A servo rotor's magnets are held by a wound glass bandage, whose edges must not lift or fray at 4,700 rpm. One ring covers each edge. Lengths are from the free end of the rotor plate's rim.

- The aluminium rim is 70 mm outside, 65 inside and 7 long.
- The bandage, 0.4 mm thick, starts 1 mm from the rim's end and makes it 70.8 mm across; from 7 mm on it rises toward the magnets.
- Nuts inside the rim reach a radius of 31.1 mm and must stay free.
- The finished rotor passes through a stator bore of 74 mm.
- The ring must hold when the rotor is warm, and carry no flux away from the magnets.

Needed: 5,000 a year.

Non-magnetic and strong in a thin wall: stainless steel 304, bored and turned on the end of a tube and parted off.

The outside is 73.2 mm, which leaves 0.4 mm all round in the stator's bore. The ring's bore is 70.72 mm, 0.08 less than the bandage. Heating by about 130 K opens it by 0.16 mm, so it slips on and then grips. In service the aluminium rim grows more than the steel, so warmth tightens the fit.

A lip 1 mm thick reaches in to 65 mm across. It stops the ring against the rim's end and covers the bandage's cut edge, while the nuts stay free.

The ring is 7 mm long with the lip, so it ends 1 mm before the bandage rises. The last 0.6 mm of its bore is flared by 0.3 mm a side, so that it does not scrape the glass as it goes on.

CAD program (CadQuery, mm):

```python
"""Bandage ring; z = 0 is the lip's outer face, 1 mm beyond the rim's free end, and z runs toward the magnets."""

import cadquery as cq

RIM_IN = 32.5
RIM_OUT = 35
BANDAGE_T, RING_R, RING_L, RING_LIP = 0.4, 36.6, 7, 1

RING_BORE = RIM_OUT + BANDAGE_T - 0.04
RING_INSIDE = [(RING_L, RING_BORE + 0.3), (RING_L - 0.6, RING_BORE), (RING_LIP, RING_BORE), (RING_LIP, RIM_IN), (0, RIM_IN)]

ring = (
    cq.Workplane("ZX")
    .polyline([(0, RING_R), (RING_L, RING_R), *RING_INSIDE])
    .close()
    .revolve(360, (0, 0, 0), (1, 0, 0))
)

result = ring
```
